A positioner's spindle stands in the hollow output shaft of a worm reducer. Something at its lower end must keep it from being pulled out, for instance when someone lifts the whole unit by its table.

Requirements, with the spindle's axis as datum:
- The spindle's end is 25 mm in diameter and has an M10 thread 20 mm deep. It stands 0.3 mm proud of the hollow shaft.
- The hollow shaft is 25 mm inside and 40 mm outside and turns with the spindle.
- The reducer's fixed seal begins just outside 40 mm, 1.5 mm short of the hollow shaft's end, and must not be touched.
- An M10 x 25 screw with a spring washer of 18.1 mm diameter and 2.2 mm thickness holds the part.
- Pull: 800 N.
- Indoors, near oil and welding dust; 600 a year.

The part has to overlap the hollow shaft without reaching over the still seal, so its diameter lies between 25 and 40 mm. I take 38 mm. That stays 1 mm inside the hollow shaft's edge and gives a bearing ring of 643 mm², on which 800 N is little more than 1 MPa.

Thickness is a matter of staying flat under the M10 screw. 6 mm does that, and with the spring washer it leaves 25 - 6 - 2.2 = 16.8 mm of screw in the 20 mm thread. The screw pulls the disc onto the spindle's end, so the 0.3 mm gap to the hollow shaft remains.

A plain disc with one 11 mm clearance hole needs no turning. It is laser-cut from S235 plate, tumbled to take off the burr, and blackened against rust.

The part in CadQuery (millimetres):

```python
"""End washer."""

import cadquery as cq

CLEAR = {3: 3.4, 4: 4.5, 5: 5.5, 6: 6.6, 8: 9, 10: 11, 12: 13.5}  # ISO 273 medium
END_WASHER_D, END_WASHER_T = 38, 6

result = (
    cq.Workplane("XY")
    .circle(END_WASHER_D / 2)
    .circle(CLEAR[10] / 2)
    .extrude(END_WASHER_T)
)
```
